- Job: joins the two side rails of a floor frame under an industrial robot and carries two of the robot's four feet.
- Datum: middle of the piece's length, at floor level.
- Rails: parallel, of steel, 85 mm high, standing on the floor. Their inner faces are 337.5 mm either side of the datum. The piece fits between them and may not stand above their tops.
- Feet: one M20 bolt at 235 mm either side of the datum. Each screws into a round steel bush, 36 mm in diameter and 85 mm long, that stands upright in the piece, fixed to it.
- Load at each bolt: about 8 kN up or down when the arm accelerates, and 6.5 kN sideways when the swivel hits its stop.
- Dry factory hall with oil mist.
- 600 a year.

The rails fix the height at 85 mm, so square tube of that size meets them flush and needs no fitting. It is S235, which welds easily, sawn square to 675 mm.

The bushes stand through both walls. A 36.2 mm hole goes through the top and the bottom at each foot and leaves 0.2 mm for the 36 mm bush. The bolt's pull then enters both walls instead of bending the top one.

Each hole has a chamfer of 3 mm at 45° on its outer edge, top and bottom, as a groove for the bush's weld. The bush ends flush with the tube, so a bead on a plain edge would stand up under the robot's foot and on the floor, and ground flush it would keep little throat. The groove is filled with weld and ground flush, which leaves a throat of 3 mm. Even one of a bush's two welds would carry the 8 kN at 24 MPa.

The wall is 5 mm. A bolt lies 102.5 mm from the rail, so 8 kN bends the tube with 820 N m. Through the holes and their grooves, and without counting the bush or its weld, the section modulus is about 24.0 cm³. The stress is 34 MPa, low enough for welds beside the holes. The ends stay plain for the weld to the rails.

CAD program (FreeCAD, mm):

```python
"""Skid cross tube."""

import FreeCAD as App
import Part
from FreeCAD import Vector

SIDES = (-1, 1)

TUBE, TUBE_WALL, TUBE_CORNER = 85, 5, 8
RAIL_Y = 380
CROSS_LENGTH = 2 * RAIL_Y - TUBE
FOOT_PITCH = 470
BUSH_D = 36
BUSH_WELD = 3  # depth of the groove round each bush, filled with weld and ground flush


def bar(length, inset, radius):
    """A square bar along X with rounded corners, inset from the outside of the tube."""
    size = TUBE - 2 * inset
    box = Part.makeBox(length, size, size, Vector(-length / 2, -size / 2, inset))
    return box.makeFillet(radius, [e for e in box.Edges if e.BoundBox.XLength > length / 2])


def skid_tube(length, *cuts):
    tube = bar(length, 0, TUBE_CORNER).cut(bar(length, TUBE_WALL, TUBE_CORNER - TUBE_WALL))
    for tool in cuts:
        tube = tube.cut(tool)
    return tube


# bush holes, through both walls and countersunk from outside
r = (BUSH_D + 0.2) / 2
section = Part.makePolygon([
    Vector(0, 0, 0),
    Vector(r + BUSH_WELD, 0, 0),
    Vector(r, 0, BUSH_WELD),
    Vector(r, 0, TUBE - BUSH_WELD),
    Vector(r + BUSH_WELD, 0, TUBE),
    Vector(0, 0, TUBE),
    Vector(0, 0, 0),
])
bush_hole = Part.Face(section).revolve(Vector(0, 0, 0), Vector(0, 0, 1), 360)
CROSS_HOLES = [bush_hole.translated(Vector(k * FOOT_PITCH / 2, 0, 0)) for k in SIDES]

result = skid_tube(CROSS_LENGTH, *CROSS_HOLES)
Part.show(result)
```
